- Moving jaw of a bench vise, with the slide that guides it and covers the screw.
- Datum: back face of its jaw plate (y = 0, positive toward the user); z from the bench.
- Plate: 125 x 15.5 x 9.3 mm, bottom at z 132.5; two M5 screws 66 mm apart, entering 7.5 mm.
- Body: tunnel 43.3 mm wide, z 47 to 94.8. At 125 mm opening the tunnel starts near y −144, and a shelf at z 47 reaches forward to y −95.
- Room behind: to y −223.
- Screw: 14 mm, at z 70. Its head's shoulder is at y 37.5, on a 24 x 2.5 mm washer. A 21 mm spring bears inside at y 22, and its clip goes on from below.
- Fixed nut, 24 mm wide, top at z 82, stands up inside the slide from below.
- Throat: at least 45 mm below the plate top, z 148.
- Load: 11 kN at z 140 against the screw.
- 10,000 a year.

The load and the screw are 70 mm apart, so the slide carries 773 N m wherever it is unsupported. An inverted U does this while leaving the underside open for nut and clip. Its 28 mm channel clears the nut by 2 mm a side. With 6.5 mm walls and 8 mm of roof, the modulus is about 5,600 mm³ and the stress 137 MPa. That calls for ductile iron, sand cast on its side round a channel core.

The slide reaches y −202. Wide open, its tail is still some 54 mm into the tunnel, and the room behind is kept. Only a raised strip, 43 mm wide, guides it sideways, so little is milled. The strip's top at z 94.5 leaves 53.5 mm of throat.

The jaw's neck is about 29 mm thick at the throat, which is hollowed to a 16 mm radius, and flares out to the full 125 mm. A 25 mm counterbore sinks the washer flush, and a 14.5 mm hole passes the screw.

The part in FreeCAD (millimetres):

```python
"""Front jaw."""

from math import cos, degrees, radians, sin, sqrt, tan

import FreeCAD as App
import Part
from FreeCAD import Vector

DRAFT, STOCK, CRISP_R, EDGE_R, ROOT_R, BLEND_R = 1, 2, 1, 1.5, 2, 3
JAW_W, BAR_TOP, BAR_TOP_T, BAR_T, LEDGE, LEDGE_Z = 125, 146.5, 12, 13, 8, 132.5
CREST, NECK_R = (15.5, 138), 42  # the neck's curved back, from where it leaves the bar
CHEEK, CHEEK_R = ((55, BAR_T), (18, 40)), 110
FLARE_TOP, FLARE_R, FLARE_BLEND = 126, 47, 15
THROAT_Z, THROAT_R = 108, 16
PLATE_H = 15.5
JAW_SCREW_D = 5
JAW_SCREW_X = 33
JAW_TAP_L = 10
JAW_DRILL_D = 4.2
JAW_DRILL_L = 12.5
SLIDE_W, SLIDE_Z, SLIDE_TOP, TAIL_Y, TAIL_LEAN = 41, 47, 94.5, -202, 5
STRIP_W, STRIP_Z, STRIP_Y = 43, 82, -17
FACE_Y, SPOT_D, SOLE_EDGE = 37.5, 25, 0.5
BROW = ((FACE_Y, 97), (43, 90), (FACE_Y, 85))  # the ridge over the screw's head
CHANNEL_W, CHANNEL_Y, BORE_D = 28, 22, 14.5
SCREW_Z = 70
WASHER_T = 2.5
PLATE_Z = LEDGE_Z + PLATE_H / 2
DRILL_POINT = 0.3 * JAW_DRILL_D
TAIL_SKIM = 0.002  # taken off the tail, so that trunk and guide end in one clean face


def arc_middle(start, end, radius, normal):
    """Middle of the arc from start to end that bulges to the left, seen against the normal."""
    chord = end - start
    sag = radius - sqrt(radius**2 - (chord.Length / 2) ** 2)
    return (start + end) * 0.5 + normal.cross(chord).normalize() * sag


def corner_arc(before, corner, after):
    """Start, middle and end of the arc that blends a corner between two lines."""
    u = (before - corner).normalize()
    v = (after - corner).normalize()
    half = u.getAngle(v) / 2
    inner = (u + v).normalize()
    setback = BLEND_R / tan(half)
    hub = corner + inner * (BLEND_R / sin(half))
    return [corner + u * setback, hub - inner * BLEND_R, corner + v * setback]


def neck_arc(corner, outer, middle, centre):
    """Start, middle and end of the arc that blends the line outer-corner into the neck's back."""
    along = (outer - corner).normalize()
    toward = middle - corner
    away = (toward - along * toward.dot(along)).normalize()
    offset = corner + away * BLEND_R - centre
    b = offset.dot(along)
    setback = sqrt(b**2 - offset.dot(offset) + (NECK_R + BLEND_R) ** 2) - b
    hub = corner + away * BLEND_R + along * setback
    start = hub - away * BLEND_R
    end = hub + (centre - hub).normalize() * BLEND_R
    return [start, hub + (start + end - hub * 2).normalize() * BLEND_R, end]


def traced(runs):
    """Edges of a closed outline: lines from run to run, arcs through the points within a run."""
    edges = []
    for before, run in zip(runs[-1:] + runs[:-1], runs):
        edges.append(Part.LineSegment(before[-1], run[0]).toShape())
        for i in range(0, len(run) - 1, 2):
            edges.append(Part.Arc(run[i], run[i + 1], run[i + 2]).toShape())
    return edges


def drawn(outline, reach, draft=DRAFT):
    """One half of a cast feature: its side outline, drawn out with draft from the parting at x = 0."""
    across = Vector(1, 0, 0)
    slope = tan(radians(draft))

    def inward(edge, at):
        return edge.tangentAt(at).cross(across)

    near, far = [], []
    for before, edge in zip(outline[-1:] + outline[:-1], outline):
        m = inward(before, before.LastParameter)
        n = inward(edge, edge.FirstParameter)
        start = edge.valueAt(edge.FirstParameter)
        near.append(start)
        far.append(start + (across + (m + n) * (slope / (1 + m.dot(n)))) * reach)

    sides, far_edges = [], []
    for i, edge in enumerate(outline):
        j = (i + 1) % len(outline)
        if isinstance(edge.Curve, Part.Circle):
            first, last = edge.FirstParameter, edge.LastParameter
            half = (first + last) / 2
            middle = edge.valueAt(half) + (across + inward(edge, half) * slope) * reach
            far_edges.append(Part.Arc(far[i], middle, far[j]).toShape())
            rail = Part.LineSegment(near[i], far[i]).toShape()
            sides.append(rail.revolve(edge.Curve.Center, edge.Curve.Axis, degrees(last - first)))
        else:
            far_edges.append(Part.LineSegment(far[i], far[j]).toShape())
            sides.append(Part.Face(Part.makePolygon([near[i], near[j], far[j], far[i], near[i]])))

    caps = [Part.Face(Part.Wire(outline)), Part.Face(Part.Wire(far_edges))]
    return Part.makeSolid(Part.makeShell(caps + sides))


def blended_prism(edges, sweep, corner, radius):
    """A prism with the edge that starts at corner rounded."""
    prism = Part.Face(Part.Wire(edges)).extrude(sweep)
    middle = corner + sweep * 0.5
    return prism.makeFillet(
        radius, [edge for edge in prism.Edges if edge.CenterOfMass.isEqual(middle, 0.01)]
    )


def jaw_half(trunk, side):
    """Half a jaw: a trunk that reaches to x = side and flares out to the bar."""
    end = JAW_W / 2 + 1
    deck, roof = THROAT_Z - THROAT_R, THROAT_Z + THROAT_R
    throat = drawn(
        traced([
            [Vector(0, 2 * TAIL_Y, deck)],
            [Vector(0, 2 * TAIL_Y, roof)],
            [
                Vector(0, -LEDGE, roof),
                Vector(0, THROAT_R - LEDGE, THROAT_Z),
                Vector(0, -LEDGE, deck),
            ],
        ]),
        JAW_W,
        -DRAFT,
    )
    flare_z = FLARE_TOP - FLARE_R + sqrt(FLARE_R**2 - (end - side) ** 2)
    foot = Vector(side, -TAIL_Y, flare_z)
    crown = Vector(end, -TAIL_Y, FLARE_TOP)
    curve = Part.Arc(foot, arc_middle(foot, crown, FLARE_R, Vector(0, -1, 0)), crown).toShape()
    lines = Part.makePolygon([crown, Vector(end, -TAIL_Y, 0), Vector(side, -TAIL_Y, 0), foot])
    flare = blended_prism([curve] + lines.Edges, Vector(0, 3 * TAIL_Y, 0), foot, FLARE_BLEND)
    jaw = trunk.cut(throat).cut(flare)

    # the edges round the outer side
    def faces_out(face):
        u0, u1, v0, v1 = face.ParameterRange
        return face.normalAt((u0 + u1) / 2, (v0 + v1) / 2).x > 0.1

    def is_smooth(edge):  # where the flare's blend runs out
        z0, z1 = edge.Vertexes[0].Z, edge.Vertexes[-1].Z
        return deck < z0 < THROAT_Z and abs(z0 - z1) < 1e-5

    rim = [
        edge
        for face in jaw.Faces if faces_out(face)
        for edge in face.Edges if not is_smooth(edge)
    ]
    jaw = jaw.makeFillet(EDGE_R, rim)

    (x0, y0), (x1, y1) = CHEEK
    z = BROW[0][1]
    outer, inner = Vector(x0, y0, z), Vector(x1, y1, z)
    lines = Part.makePolygon([
        outer,
        outer + Vector(cos(radians(DRAFT)), -sin(radians(DRAFT)), 0) * BAR_T,
        Vector(end, y1, z),
        inner,
    ])
    curve = Part.Arc(inner, arc_middle(inner, outer, CHEEK_R, Vector(0, 0, 1)), outer).toShape()
    cheek = blended_prism(lines.Edges + [curve], Vector(0, 0, BAR_TOP), outer, BLEND_R)

    middle = Vector((x0 + x1) / 2, (y0 + y1) / 2, THROAT_Z + THROAT_R)
    jaw = jaw.cut(cheek)
    hollow = min(jaw.Faces, key=lambda face: (face.CenterOfMass - middle).Length)
    return jaw.makeFillet(CRISP_R, sorted(hollow.Edges, key=lambda edge: edge.Length)[-2:])


def plate_seat():
    """What is cut from a jaw for its plate: the step and two tapped holes."""
    step = Part.makeBox(2 * JAW_W, 2 * LEDGE, PLATE_H, Vector(-JAW_W, -2 * LEDGE, LEDGE_Z))
    profile = [
        (0, 0),
        (JAW_SCREW_D / 2, 0),
        (JAW_SCREW_D / 2, JAW_TAP_L),
        (JAW_DRILL_D / 2, JAW_TAP_L),
        (JAW_DRILL_D / 2, JAW_DRILL_L - DRILL_POINT),
        (0, JAW_DRILL_L),
        (0, 0),
    ]
    hole = Part.Face(
        Part.makePolygon([Vector(JAW_SCREW_X + x, y, PLATE_Z) for x, y in profile])
    ).revolve(Vector(JAW_SCREW_X, 0, PLATE_Z), Vector(0, 1, 0), 360)
    return step.fuse(hole).fuse(hole.mirror(Vector(0, 0, 0), Vector(1, 0, 0)))


def channel():
    """The slide's cored room for screw and nut, open below and behind."""
    r = CHANNEL_W / 2
    slot = traced([
        [
            Vector(-r, CHANNEL_Y, SCREW_Z),
            Vector(0, CHANNEL_Y, SCREW_Z + r),
            Vector(r, CHANNEL_Y, SCREW_Z),
        ],
        [
            Vector(r, CHANNEL_Y, -SCREW_Z),
            Vector(0, CHANNEL_Y, -SCREW_Z - r),
            Vector(-r, CHANNEL_Y, -SCREW_Z),
        ],
    ])
    room = Part.Face(Part.Wire(slot)).extrude(Vector(0, 2 * TAIL_Y, 0))
    front = max(room.Faces, key=lambda face: face.CenterOfMass.y)
    return room.makeFillet(BLEND_R, front.Edges)


def front_jaw_casting():
    sole, deck, top = SLIDE_Z - STOCK, THROAT_Z - THROAT_R, SLIDE_TOP + STOCK
    slope, lean = tan(radians(DRAFT)), radians(TAIL_LEAN)

    def tail(z):
        return TAIL_Y + (z - SLIDE_Z) * tan(lean), z

    # side outline, up to the middle of the throat
    p = [
        Vector(0, y, z)
        for y, z in [
            (-LEDGE, THROAT_Z),
            (-LEDGE, LEDGE_Z + STOCK),
            (-STOCK, LEDGE_Z + STOCK),
            (-STOCK, BAR_TOP),
            (BAR_TOP_T, BAR_TOP),
            CREST,
            *BROW,
            (FACE_Y, sole),
            tail(sole),
            tail(THROAT_Z),
        ]
    ]
    middle = arc_middle(p[5], p[6], NECK_R, Vector(1, 0, 0))
    centre = middle + ((p[5] + p[6]) * 0.5 - middle).normalize() * NECK_R
    neck = (
        neck_arc(p[5], p[4], middle, centre)
        + [middle]
        + neck_arc(p[6], p[7], middle, centre)[::-1]
    )
    view = traced([
        [p[0]],
        [p[1]],
        corner_arc(p[1], p[2], p[3]),
        corner_arc(p[2], p[3], p[4]),
        corner_arc(p[3], p[4], p[5]),
        neck,
        corner_arc(p[6], p[7], p[8]),
        corner_arc(p[7], p[8], p[9]),
        [p[9]],
        [p[10]],
        [p[11]],
    ])
    trunk = drawn(view, JAW_W / 2)

    # the raised guide along the slide, running out past the tail
    reach = STRIP_W / 2 + STOCK
    strip_plan = Part.Face(Part.makePolygon([
        Vector(0, STRIP_Y, 0),
        Vector(reach, STRIP_Y - reach * slope, 0),
        Vector(reach, 2 * TAIL_Y, 0),
        Vector(0, 2 * TAIL_Y, 0),
        Vector(0, STRIP_Y, 0),
    ])).extrude(Vector(0, 0, THROAT_Z))
    strip = Part.Face(Part.makePolygon([
        Vector(0, 0, STRIP_Z),
        Vector(reach, 0, STRIP_Z + reach * slope),
        Vector(reach, 0, top),
        Vector(0, 0, top),
        Vector(0, 0, STRIP_Z),
    ])).extrude(Vector(0, 2 * TAIL_Y, 0)).common(strip_plan)
    # the guide's roots: in front, along the side and round the tail
    roots = App.BoundBox(0.1, TAIL_Y, STRIP_Z, SLIDE_W / 2 + 0.1, STRIP_Y, deck)

    # all that lies behind the tail's drafted face
    behind = Part.makeCylinder(
        2 * JAW_W,
        -2 * TAIL_Y,
        Vector(0, TAIL_Y + TAIL_SKIM, SLIDE_Z),
        Vector(slope, -cos(lean), sin(lean)),
    )

    half = jaw_half(trunk, SLIDE_W / 2).fuse(strip).removeSplitter()
    half = half.makeFillet(
        ROOT_R, [edge for edge in half.Edges if roots.isInside(edge.CenterOfMass)]
    )
    half = half.cut(behind)
    return half.fuse(half.mirror(Vector(0, 0, 0), Vector(1, 0, 0))).removeSplitter()


# the sole and its chamfers
sole_x = SLIDE_W / 2 - SOLE_EDGE
sole = Part.Face(Part.makePolygon([
    Vector(-sole_x, -TAIL_Y, SLIDE_Z),
    Vector(sole_x, -TAIL_Y, SLIDE_Z),
    Vector(sole_x + JAW_W, -TAIL_Y, SLIDE_Z + JAW_W),
    Vector(-sole_x - JAW_W, -TAIL_Y, SLIDE_Z + JAW_W),
    Vector(-sole_x, -TAIL_Y, SLIDE_Z),
])).extrude(Vector(0, 3 * TAIL_Y, 0))

# the guide's top and sides
guide_y = STRIP_Y + ROOT_R + TAIL_Y
guide = Part.makeBox(
    2 * STRIP_W, -TAIL_Y, 2 * THROAT_Z, Vector(-STRIP_W, guide_y, -THROAT_Z)
).cut(
    Part.makeBox(STRIP_W, -TAIL_Y, 2 * SLIDE_TOP, Vector(-STRIP_W / 2, guide_y, -SLIDE_TOP))
)

# the screw's bore and the spot face for its washer
spot = Part.makeCylinder(
    SPOT_D / 2, 2 * WASHER_T, Vector(0, FACE_Y - WASHER_T, SCREW_Z), Vector(0, 1, 0)
)
bore = Part.makeCylinder(BORE_D / 2, FACE_Y, Vector(0, 0, SCREW_Z), Vector(0, 1, 0))

result = (
    front_jaw_casting()
    .cut(channel())
    .cut(plate_seat())
    .common(sole)
    .cut(guide)
    .cut(spot)
    .cut(bore)
)
Part.show(result)
```
